One run of a toothed belt must be tied to a flat slide beside it. The belt is AT5 profile, 25 mm wide, with a 1.5 mm back. The roots of its teeth lie 22.2 mm in front of the slide's face, with the teeth away from the slide.

A toothed clamp, 40 x 40 x 8 mm, grips eight teeth from the front. It has four M4 clearance holes, at ±12.5 mm along the belt and ±16 mm across it. The slide has M4 threads behind two diagonally opposite holes: -12.5/-16 and 12.5/16. Belt and clamp must hold together at the bench, before the slide is there.

Beside the belt's middle there is a guide block at 29 mm and a rack at 24 mm. The rack lies against a shoulder at 21 mm, which reaches to 20.5 mm from the slide's face. Rack and shoulder travel along the belt. The belt pulls with up to 520 N, either way. 600 a year, two in each machine.

The gap to the slide sets the thickness, 22.2 mm, and the clamp sets the face, 40 x 40 mm. That leaves 4 mm to the rack, but only 1 mm to its shoulder, which passes the clamp and the front 1.7 mm of the block. The M4 screws have 0.25 mm of play to each side in their 4.5 mm holes, so about 0.7 mm is left at worst. I mill the block from 6061 and anodise it.

The four holes do two jobs. Two on one diagonal are tapped M4, 10 mm deep, and hold clamp and belt at the bench. The other two are clearance holes right through, for long screws into the slide.

The belt lies in a channel 26 mm wide and 1.6 mm deep. Its back is 1.5 mm thick, so the clamp seats on the block and doesn't crush the belt. With only 0.1 mm to spare, the 1.2 mm teeth can't climb out of the clamp's grooves.

A pull of 520 N at about 21.5 mm from the slide tips the block with 11 N m. Over its 40 mm foot that puts about 350 N on the far screw, which an M4 carries easily.

The model, in CadQuery:

```python
"""Belt anchor. Ties one run of the belt to the slide: two screws clamp it on the belt at the bench, two more go through into the slide.
z = 0 is the face that meets the clamp, at the roots of the belt's teeth; x runs along the belt and z toward the slide."""

import cadquery as cq


def grid(first, second):
    return [(a, b) for a in first for b in second]


def both(half, middle=0):
    return middle - half, middle + half


METRIC = {4: {"pitch": 0.7, "core": 3.3, "clear": 4.5}}
BLOCK_SEAT = 1
BELT_W = 25
BELT_CHANNEL = 1.6
CLAMP_L = 40
NARROW_CLAMP = (40, grid(both(12.5), both(16)))
CARRIER_T = 23.2
ANCHOR_T, ANCHOR_THROUGH, ANCHOR_TAPPED = CARRIER_T - BLOCK_SEAT, NARROW_CLAMP[1][::3], NARROW_CLAMP[1][1:3]

belt_channel = cq.Workplane("XY").box(CLAMP_L, BELT_W + 1, BELT_CHANNEL, centered=(True, True, False))

result = (
    cq.Workplane("XY")
    .box(CLAMP_L, NARROW_CLAMP[0], ANCHOR_T, centered=(True, True, False))
    .edges("|Z").fillet(1)
    .cut(belt_channel)
    .pushPoints(ANCHOR_THROUGH).circle(METRIC[4]["clear"] / 2).cutBlind(ANCHOR_T)
    .pushPoints(ANCHOR_TAPPED).circle(4 / 2).cutBlind(10)
    .pushPoints(ANCHOR_TAPPED).circle(METRIC[4]["core"] / 2).cutBlind(10 + 2 * METRIC[4]["pitch"])
)
```
